- Job: separate a slide-in battery from the electronics of a rack power supply, guide its right flank, stop it and hold its screw.
- Datum, in mm: x right from the case's middle, y back from its front, z up from its underside.
- Battery: 11 kg, right flank at x -49.5, rear end at y 410. The back of its tab stops at y 1.2; its M4 screw is at x -41, z 32. It slides with about 32 N.
- Case: floor's top at z 1.2, lid's underside at z 85.8, left side's inner face at x -214.8. The front frame's back is at y 1.2, with a rivet at x -53, z 80.2.
- Lid screw M3 at x -58, y 45.
- On the right face: two battery sockets (M3 at y 110 and 401.5, z 51 and 70) and a fuse (M3 at y 315 and 355, z 67). The front socket's mouth, z 45 to 76, stays open to the front.
- Mains outlets' connectors begin at y 424 behind the battery; no hand may reach them from the bay.
- Yearly need: 50,000.

A single sheet can do all of this if it turns the corner behind the battery. I use 1.2 mm galvanised DX51D, stamped as a Z section and coated with the welded case.

The guiding face stands at x -48.5, 1 mm from the battery. The foot turns away from the battery, so it does not lie under it, and is welded to the floor. The top flange turns towards the battery and carries a drawn M3 collar for the lid.

At the front, a 22 mm flange takes the battery's stop and a clinch nut. It ends at z 43, below the socket's mouth. With 32 N at the screw, 6.9 mm from the wall, some 22 mm of the bend carries about 42 MPa. Set down on its front, the case would hang the battery's whole 108 N there, about 140 MPa; to be tested. A small flange above takes the rivet.

At y 411.5, 1.5 mm behind the battery, the sheet turns across to the left side and ends in a 14 mm welding tab. This shuts off the outlets. Six holes take clinched studs, so sockets and fuse are bolted from one side.

The model, in CadQuery:

```python
"""Bay wall."""

import math
import cadquery as cq

W, D, H = 432, 460, 87
T = 1.2  # sheet, and its inside bend radius
BEND = 2 * T
INSIDE = W / 2 - T
DECK = H - T
LAP = 14  # flanges that are welded or screwed
COLLAR = {3: 1.1}  # height of tapped collars
CLINCH = {4: 5.4, 5: 6.4}  # holes of self-clinching nuts
WALL_SCREW = (-58, 45)
RIVET, RIVET_HOLES = (-53, 80.2), (2.8, 2.5)  # holes in the frame, with play for the welding jig, and in the bay wall
PACK_X, PACK_W, PACK_L = -129, 159, 410
WALL_X = PACK_X + PACK_W / 2 + 1
BAY_END = PACK_L + 1.5  # clear of the longest tray, which stops on its tab
LOCK = (-41, 32)  # the cartridge's screw, x and z
SOCKET_Z = 60.5
SOCKET_Y = (53, D - 1.5)
SOCKET_STUDS = (57, 19)
FEED_FUSE_AT = (335, 67)
FEED_FUSE_STUDS = 40
X, Y, Z = cq.Vector(1, 0, 0), cq.Vector(0, 1, 0), cq.Vector(0, 0, 1)


def about(middle, size):
    return middle - size / 2, middle + size / 2


def flange(corner, out, up, length, reach, t=T):
    """A square bend and its leg. corner: middle of the outside edge; the sheet runs out to it, the leg reaches up from it."""
    c = math.sqrt(0.5)
    return (
        cq.Workplane(cq.Plane(corner, out, out.cross(up)))
        .moveTo(-2 * t, 0)
        .threePointArc((-2 * t + 2 * t * c, 2 * t - 2 * t * c), (0, 2 * t))
        .lineTo(0, reach)
        .lineTo(-t, reach)
        .lineTo(-t, 2 * t)
        .threePointArc((-2 * t + t * c, 2 * t - t * c), (-2 * t, t))
        .close()
        .extrude(length / 2, both=True)
    )


def socket_studs():
    sockets = [(y, z) for y in (SOCKET_Y[0] + SOCKET_STUDS[0], SOCKET_Y[1] - SOCKET_STUDS[0]) for z in about(SOCKET_Z, SOCKET_STUDS[1])]
    return sockets + [(y, FEED_FUSE_AT[1]) for y in about(FEED_FUSE_AT[0], FEED_FUSE_STUDS)]


right, low, high = WALL_X + T, T + BEND, DECK - BEND
wall = (
    cq.Workplane(origin=(WALL_X, T + BEND, low))
    .box(T, BAY_END - 2 * T - BEND, high - low, centered=False)
    .union(flange((right, BAY_END / 2, DECK), Z, -X, BAY_END - 2 * 16, LAP + 2))
    .union(flange((WALL_X, BAY_END / 2, T), -Z, X, BAY_END - 2 * 16, LAP))
    .union(flange((WALL_X, T, (low + 43) / 2), -Y, X, 43 - low, 22))  # takes the cartridge's screw
    .union(flange((right, T, RIVET[1]), -Y, -X, 2 * (high - RIVET[1]), 12))  # takes the rivet
    .union(flange((right, BAY_END + T, (low + high) / 2), Y, -X, high - low, right + INSIDE - BEND))  # shuts the bay off from the outlets
    .union(flange((-INSIDE, BAY_END, (low + high) / 2), -X, Y, high - low, LAP))
)

# tapped collar under the top flange
screw = cq.Workplane("XY", origin=(*WALL_SCREW, DECK))
wall = wall.union(screw.workplane(offset=-T).circle((3 + T) / 2).extrude(-COLLAR[3]))
wall = wall.cut(screw.circle(3 / 2).extrude(-T - COLLAR[3]))

# holes in the front flanges, sketched in x and z
front = cq.Workplane("XZ").workplane(offset=-BEND)
wall = wall.cut(front.pushPoints([LOCK]).circle(CLINCH[4] / 2).extrude(T))
wall = wall.cut(front.pushPoints([RIVET]).circle(RIVET_HOLES[1] / 2).extrude(T))

wall = wall.cut(cq.Workplane("YZ").workplane(offset=WALL_X).pushPoints(socket_studs()).circle(3 / 2).extrude(T))

result = wall
```
